A robotic mower carries a laser scanner on its back. This part covers the scanner's base and leads cooling air out. Sizes are from the scanner's axis (front is −y) and from the floor of the pocket in the mower's shell.

- Pocket: six-sided, with corners at (0, −93), (±55, −54), (±55, 51) and (0, 89) mm, to which 0.4 mm of play is added. The shell round it rises from about 1 mm above the floor in front to about 20 mm at the rear.
- Scanner: base 65 × 65 mm, up to 23 mm high; dome 48 mm across, up to 62 mm. The dome's top 25 mm must stay free.
- Fastening points: four 3.9 × 13 mm screws from below, through the 3 mm floor, at (±20, −49) and (±20, 47).
- A blower's 4 m³/h must escape forward. Rain may enter; all below is sealed.
- Sun and rain for years; no painting. 10,000 a year.

The part is a light hood that must look good in the sun without paint, so it is moulded in self-coloured ASA with walls of about 2.5 mm.

It fills the six-sided pocket and tapers to a flat top 34 mm above the floor. That leaves 28 mm of the dome free. The hole in the top is 50.4 mm across, 1.2 mm clear of the dome all round, so the hood never touches the scanner.

Air leaves through 24 slanted slots, 2 mm wide along the face but 1.3 mm seen from the front, twelve in each of the two front faces. All are cut straight along the mower's length, although the faces are angled. One slide, drawn to the front, can therefore form both groups.

Four bosses inside take the screws, so none shows from outside. But a ring of more than about 1.5 mm draws a sink mark where it meets the 2.5 mm top, and no boss that holds these screws is that thin. With a plain boss, 8.5 mm across and with 1° of draft, the ring would be 3.6 mm thick, and the plastic where it meets the top 3.9 mm. The bosses are therefore only 7.8 mm across, twice the screw's diameter, with 0.5° of draft. Their holes are cored to within 1.5 mm of the outer face, and a groove 1 mm deep runs round each root in the top's inner face. Ring and meeting place are then 3.0 mm thick, 0.5 mm more than the wall instead of 1.4 mm.

That still leaves faint marks. ASA that no more melt can reach shrinks by up to about 10% as it cools, which on 0.5 mm is 0.05 mm; a plain boss would make it 0.14 mm. The mould's top face therefore has a grain 0.1 mm deep, which hides the four marks. That face lies square to the mould's opening, so the grain needs no draft.

The part in build123d (millimetres):

```python
"""Lidar plinth, in the mower's coordinates: the scanner's axis is at y = 11 and the pocket's floor at z = 276."""

import math
from build123d import *

X, Y, Z = Vector(1, 0, 0), Vector(0, 1, 0), Vector(0, 0, 1)
SIDES = (1, -1)
ADD = Mode.ADD
CUT = Mode.SUBTRACT


def facing(point, way):
    """A place whose z points that way; for a screw, from the face under its head toward the driver."""
    return Plane(point, x_dir=Y if abs(way.X) > 0.5 else X, z_dir=way).location


def pairs(points, way=Z):
    """Places on the left and on the right."""
    return [facing((s * x, y, z), way) for x, y, z in points for s in SIDES]


WALL = 3
DRAFT = 1.5
SCREW = dict(d=3.9, length=13, head=7.4, high=3.2, boss=8.5, pilot=3.1, clear=4.5)
LIDAR_Y = 11
DOME_D = 48
PLINTH_FLOOR, PLINTH_TOP, PLINTH_FLARE, VENTS, VENT_W = 276, 310, (4.5, 2.5), 12, 2
PLINTH = [((0, -82, 283), (0, -74)), ((55, -43, 288), (36, -32)), ((55, 62, 297), (38, 56)), ((0, 100, 296), (0, 84))]  # foot and top of each corner
PLINTH_SCREWS = pairs([(20, y, PLINTH_FLOOR - WALL) for y in (-38, 58)], -Z)


def outline(points, plane=Plane.XY, radius=0):
    face = Face(Wire.make_polygon(points))
    face = face if face.normal_at().Z > 0 else Face(Wire.make_polygon(points[::-1]))
    return plane * (face.fillet_2d(radius, face.vertices()) if radius else face)


def section(points):
    """Half a section, (r, z), to revolve about z."""
    return outline(points, Plane.XZ)


def slope(degrees):
    return math.tan(math.radians(degrees))


def cone(d, z0, z1, draft=DRAFT):
    """A round post of diameter d at z0 that narrows by its draft toward z1."""
    return Solid.revolve(section([(0, z0), (d / 2, z0), (d / 2 - abs(z1 - z0) * slope(draft), z1), (0, z1)]), 360, Axis.Z)


def rod(d, z0, z1):
    return cone(d, z0, z1, 0)


def whole(half):
    """A closed outline from its half at positive x."""
    return list(half) + [(-p[0], *p[1:]) for p in half[::-1] if p[0]]


def grown(points, by):
    """A closed, anticlockwise outline moved outward."""
    points = [Vector(p[0], p[1]) for p in points]
    outs = [(b - a).cross(Z).normalized() for a, b in zip(points, points[1:] + points[:1])]
    return [tuple(p + (m + n) / (1 + m.dot(n)) * by)[:2] for p, m, n in zip(points, outs[-1:] + outs, outs)]


def put(shape, places, mode=ADD):
    add([place * shape for place in places], mode=mode)


def pilots(screws, grip, size=SCREW, depth=1):
    put(cone(size["pilot"], -grip + 0.5, -size["length"] - depth, 0.6), screws, CUT)


def plinth_foot(by=0):
    return grown(whole([foot[:2] for foot, top in PLINTH]), by)


def plinth_rings(inset=0):
    """Floor, seam, the top of the flared foot, and top."""
    heights, (spread, rise) = [z for x, y, z in whole([foot for foot, top in PLINTH])], PLINTH_FLARE
    sloping = [[(*p, z + up - inset * 0.6) for p, z in zip(plinth_foot(-inset - less), heights)] for less, up in ((0.5, 0), (spread, rise))]
    top = grown(whole([top for foot, top in PLINTH]), -inset * 0.75)
    return [[(*p, PLINTH_FLOOR - inset) for p in plinth_foot(-inset)], *sloping, [(*p, PLINTH_TOP - inset) for p in top]]


def plinth_body(inset=0):
    return Solid.make_loft([Wire.make_polygon(points) for points in plinth_rings(inset)], ruled=True)


def plinth_vents(reach=2):
    """Slanted slots in the two front faces, which let the blower's air out past the lidar."""
    slots = []
    for side in SIDES:
        foot, top = ([Vector(side * x, y, z) for x, y, z in corners[:2]] for corners in plinth_rings()[2:])
        on = lambda u, v: (foot[0] * (1 - u) + foot[1] * u) * (1 - v) + (top[0] * (1 - u) + top[1] * u) * v + Y * 6
        along = (top[1] - top[0]).normalized() * VENT_W
        for k in range(VENTS):
            u, start = 0.17 + 0.064 * k, max(0.08, (k - 4) * 0.095)
            a, b = on(u - 0.11 * (1 - start), start), on(u, 0.84)
            slots.append(Solid.extrude(Face(Wire.make_polygon([a, a + along, b + along, b])), -Y * (6 + reach)))
    return slots


with BuildPart() as plinth:
    add(plinth_body())
    add(plinth_body(2.5), mode=CUT)
    # Slim bosses, each with a groove round its root, keep sink marks faint; a grain on the top face, 0.1 deep and not drawn, hides them
    put(cone(11.4, -34, -35.5), PLINTH_SCREWS, CUT)
    add(plinth_body(1.2).intersect(Compound([place * cone(7.8, -WALL, -38, -0.5) for place in PLINTH_SCREWS])).solids())
    pilots(PLINTH_SCREWS, WALL, depth=22.5)
    add(Pos(0, LIDAR_Y) * rod(DOME_D + 2.4, PLINTH_TOP + 1, PLINTH_TOP - 4), mode=CUT)
    add(plinth_vents(), mode=CUT)

result = plinth.part
```
